A drone's battery pack slides nose first into a bay in the tail. This part closes the pack for good and latches it in the bay.

Datum: x from the centre line, y from the pack's nose end, z up from the case's rim.
- ABS case: 37.2 x 96 mm outside, corner radius 2, walls 0.9.
- Cell tops at z = -2.2, from y = 26 to 88; leave 2 mm for swelling over x = ±14.5.
- Bay roof at z = 1.3, dropping to 1.0 over the first 8 mm. From y = 63 rearward a slot 17.6 wide is open up to z = 9.
- The bay's tail wall spans y = 86.4 to 87.4. Above the pack its opening is 17.2 wide and ends at z = 5.7.
- Hold the 85 g pack in any attitude; release by one thumb with at most 10 N, never by chance in a bag.
- 60,000 a year.

An ABS moulding can be welded by ultrasound to the ABS case and can carry the latch as a spring, so one piece does both jobs. The plate is 0.82 mm thick. With 0.08 mm of weld under it, its top lies at z = 0.9, which just passes under the roof at z = 1.0. Six short lips, reaching 1.2 mm below the rim, centre it between the case's side walls. Lengthwise their corners meet the case's rounded inner corners, at once toward the nose and after 0.46 mm toward the tail. That would use up nearly all of the 0.5 mm between barb and tail wall, so the welding nest must hold the ends of lid and case flush.

A flat underside would give ultrasound no edge to melt first, and the weld would be patchy. So a ridge 0.25 mm high and 0.5 mm wide runs all round over the middle of the case's walls. Its tip is 0.08 mm wide, which makes its section 0.25 x (0.5 + 0.08)/2 = 0.073 mm2. Spread over the 0.9 mm wall, it leaves a film of 0.08 mm. Under a plate of 0.9 mm that film would leave only 0.02 mm below the roof, so the plate is thinner by as much. The welder must stop when the lid has sunk 0.25 - 0.08 = 0.17 mm.

The latch is a tongue 12 mm wide and 2 mm thick, 2.3 at its root, standing 2.5 mm above the plate. Its barb overlaps the tail wall by 1.0 mm from behind, and its sloped front lets the pack click in.

Pressed 26.5 mm from the root, the tongue needs about 6 N to drop the barb by 1 mm. The root strain is 6 x 26.5/10.6/2,200 = 0.7%, which ABS takes repeatedly.

A U-shaped wall, 1.2 mm thick at the sides, stiffens the root and stands level with the tongue, so a flat object cannot push it down far enough to let go. Three low ribs give the thumb grip.

The model, in build123d:

```python
"""Battery lid. Closes the cells' room, and leaves them 2 mm to swell.

Drawn in its place in the drone: the pack's nose end lies at y = -14, the case's rim at z = 67.1.
"""

import math
from build123d import *

WALL = 1.2
THIN = 1.0  # ribs, and walls of small and hidden pieces
SKIN = 0.9  # the battery's case, and its lid with the weld under it
DRAFT = 0.6
PLAY = 0.1  # on each side of a running fit
BATTERY_Z, BATTERY_H, BATTERY_X, BATTERY_Y = 47, 21, 18.6, (-14, 82)
GRIP_RIBS = (75.5, 77.5, 79.5)
LATCH_W, LATCH_T, LATCH_ROOT, LATCH_BARB = 12, 2, 52, 71.9  # the latch stands over the closed lid; 6 N free it, at 0.7% of strain
LATCH_GAP = 2.5
LATCH_CATCH = 1
GUARD_X = 8.2
RIDGE_W, RIDGE_H, MELT = 0.5, 0.25, 0.08  # the ridge that ultrasound melts, and the film that it leaves in the joint
LATCH_TOP = BATTERY_Z + BATTERY_H + LATCH_GAP + LATCH_T
PLANES = {"z": (Plane.XY, 1), "x": (Plane.YZ, 1), "y": (Plane.XZ, -1)}


def tan(degrees):
    return math.tan(math.radians(degrees))


def both(half):
    """The corners of a half outline and of its mirror image."""
    return [*half, *[(-p[0], *p[1:]) for p in reversed(half) if p[0]]]


def rect(u0, u1, v0, v1, r=0):
    return [(u0, v0, r), (u1, v0, r), (u1, v1, r), (u0, v1, r)]


def centred(size, u=0, v=0, r=0):
    return rect(u - size[0] / 2, u + size[0] / 2, v - size[1] / 2, v + size[1] / 2, r)


def flipped(corners, side):
    return [(side * p[0], *p[1:]) for p in corners]


def level(at, axis="z"):
    plane, way = PLANES[axis]
    return plane.offset(way * at)


def outline(corners, at=0, axis="z", inset=0, least=0.2):
    """A face through the corners, square to the axis, with every side moved in by inset."""
    points = [Vector(*p[:2]) for p in corners]
    sense = math.copysign(1, sum(a.cross(b).Z for a, b in zip(points, points[1:] + points[:1])))
    ends = []
    for k, corner in enumerate(corners):
        come, go = (points[k] - points[k - 1]).normalized(), (points[(k + 1) % len(points)] - points[k]).normalized()
        middle = (come + go).normalized()
        inward, turn = Vector(-middle.Y, middle.X) * sense, come.cross(go).Z * sense
        cosine = middle.dot(come)
        tip = points[k] + inward * (inset / cosine)
        r = max(corner[2] - math.copysign(1, turn) * inset, least) if len(corner) > 2 and corner[2] else 0
        reach = r * math.sqrt(1 - cosine ** 2) / cosine
        ends.append((tip - come * reach, tip + inward * math.copysign(r / cosine - r, turn), tip + go * reach))
    edges = []
    for before, (start, middle, end) in zip(ends[-1:] + ends[:-1], ends):
        edges.append(Edge.make_line(before[2], start))
        if (end - start).length > 1e-6:
            edges.append(Edge.make_three_point_arc(start, middle, end))
    return level(at, axis) * Face(Wire(edges))


def pad(corners, start, end, axis="z", inset=0, draft=DRAFT, true_at=None, mode=Mode.ADD):
    """Extrudes an outline from start to end, narrowing by the draft; it has its drawn size at true_at."""
    way = math.copysign(1, end - start)
    inset += 0 if true_at is None else (start - true_at) * way * tan(draft)
    plane = level(start, axis)
    along = plane.z_dir * PLANES[axis][1] * way
    solid = Solid.extrude(outline(corners, start, axis, inset, 0.2 + abs((end - start) * tan(draft))), along * abs(end - start))
    if draft:
        sides = [face for face in solid.faces() if abs(face.normal_at().dot(along)) < 0.5]
        solid = solid.draft(sides, Plane(plane.origin, z_dir=along), draft)
    add(solid, mode=mode)


BATTERY_PLAN = rect(-BATTERY_X, BATTERY_X, *BATTERY_Y, 2)
LID_Z = BATTERY_Z + BATTERY_H - SKIN
JOINT_Z = LID_Z + MELT  # the plate's underside, at its height after welding

top, tip, half, barb = LID_Z + SKIN, BATTERY_Y[1] - 0.3, LATCH_W / 2, LATCH_TOP + 0.3 + LATCH_CATCH
with BuildPart() as lid:
    pad(BATTERY_PLAN, JOINT_Z, top, draft=8)
    # the ridge, drawn before it melts, over the middle of the case's walls
    pad(BATTERY_PLAN, JOINT_Z, JOINT_Z - RIDGE_H, inset=(SKIN - RIDGE_W) / 2, draft=40)
    pad(BATTERY_PLAN, JOINT_Z - RIDGE_H, JOINT_Z, inset=(SKIN + RIDGE_W) / 2, draft=40, true_at=JOINT_Z, mode=Mode.SUBTRACT)
    for side in (1, -1):  # lips locate it sideways for welding
        for start, end in ((BATTERY_Y[0] + 1.5, 0), (25, 40), (64, BATTERY_Y[1] - 2)):
            pad(flipped(rect(BATTERY_X - SKIN - PLAY - THIN, BATTERY_X - SKIN - PLAY, start, end), side), JOINT_Z, LID_Z - 1.2, draft=3)
    pad(both([(GUARD_X, LATCH_ROOT - LATCH_T, 1), (GUARD_X, tip), (GUARD_X - WALL, tip), (GUARD_X - WALL, LATCH_ROOT)]), top, LATCH_TOP)  # stiffens the tongue's root and guards its tip
    pad(rect(-half, half, LATCH_ROOT - 1, tip), LATCH_TOP - LATCH_T, LATCH_TOP)
    pad([(LATCH_BARB - 4.5, LATCH_TOP), (LATCH_BARB, LATCH_TOP), (LATCH_BARB, barb), (LATCH_BARB - 0.5, barb)], -4, 4, "x", draft=0)  # catches behind the bay's tail wall
    pad([(LATCH_ROOT - 1, LATCH_TOP - LATCH_T - 0.3), (tip, LATCH_TOP - LATCH_T), (LATCH_ROOT - 1, LATCH_TOP - LATCH_T)], -half, half, "x", draft=0)
    for y in GRIP_RIBS:  # for the thumb
        pad(centred((LATCH_W - 2, THIN), 0, y + 1), LATCH_TOP, LATCH_TOP + 0.3, draft=20)

result = lid.part
```
